Six wheels of each cart are only held down on the rail by springs. This part hangs on such a wheel's pin and passes the push of two springs to it. Measure from the pin's axis where it crosses the rail's centre line:

- Two springs press down 110 mm before and behind, on seats of 44 mm, with up to 156 N each.
- The pin is 39.75 mm at its inner end and 49.75 mm at its outer end. Its end screw clamps this part at the inner end, between spacers.
- The wheel's flange is 190 mm across. Wheel and hub reach 50 mm inward and 45.4 mm outward, and touch the rail 80 mm below.
- The bay's walls are 90 mm inward, 55 mm outward, and 145 mm before and behind.

It moves 7 mm up and down with the pin. Stay 15 mm above the rail. Yearly need: 180.

The springs press beside the wheel and the pin runs across above them, so the natural shape is a channel: a floor for the springs and two legs on the pin. I laser cut it from 6 mm S235 and fold it twice.

It is 143 mm wide and 284 mm long, which leaves 1 mm at each wall and 3 mm at each end to slide. The leg holes are 40 and 50 mm, each for its end of the pin. The floor's underside is 52 mm below the axis, 28 mm above the rail.

The wheel has to pass through that floor. At its upper face the flange is 166 mm long, so the window is 174 mm. It starts 3 mm inward of the hub and runs out through the outer fold to 16 mm up, just past the 14 mm bend. A 36 mm strip of floor stays along the inner leg and ties the two spring ends together.

CAD program (FreeCAD, mm):

```python
"""Saddle. A channel that hangs on a wheel's pin, and carries a spring before and behind the wheel; x outward from the middle of its width, which is 17.5 mm inward of the rail's centre line; its underside on z = 0, 52 mm below the pin's axis."""

import FreeCAD as App
import Part
from FreeCAD import Vector

SIDES = (-1, 1)
RAIL_H = 90
PLATE = 10
SKIRT_Z = RAIL_H + 25
OUTER_X = 550
INNER_X = 385
BAY_W = OUTER_X - INNER_X - 2 * PLATE
BAY_HALF = 150
IDLE_D = 160
IDLE_Z = RAIL_H + IDLE_D / 2
BEARING_BORE = 40
PIN_D = 50
SADDLE_T, SADDLE_R, SADDLE_H, SADDLE_PLAY, SADDLE_WINDOW = 6, 8, 112, 1, (107, 174, 16)
SADDLE_W, SADDLE_L, SADDLE_Z = BAY_W - 2 * SADDLE_PLAY, 2 * BAY_HALF - PLATE - 6, SKIRT_Z + 3


def block(inset):
    """A block as long as the saddle, its two long bottom edges rounded."""
    width = SADDLE_W - 2 * inset
    box = Part.makeBox(width, SADDLE_L, SADDLE_H, Vector(-width / 2, -SADDLE_L / 2, inset))
    edges = [e for e in box.Edges if abs(e.CenterOfMass.z - inset) < 1e-6 and e.Length > SADDLE_W + 1]
    return box.makeFillet(SADDLE_R + SADDLE_T - inset, edges)


saddle = block(0).cut(block(SADDLE_T))

window = Part.makeBox(*SADDLE_WINDOW, Vector(SADDLE_W / 2 - SADDLE_WINDOW[0], -SADDLE_WINDOW[1] / 2, 0))
saddle = saddle.cut(window)

for side, d in zip(SIDES, (BEARING_BORE, PIN_D)):
    hole = Part.makeCylinder(d / 2, SADDLE_T, Vector(side * SADDLE_W / 2, 0, IDLE_Z - SADDLE_Z), Vector(-side, 0, 0))
    saddle = saddle.cut(hole)

result = saddle.removeSplitter()
Part.show(result)
```
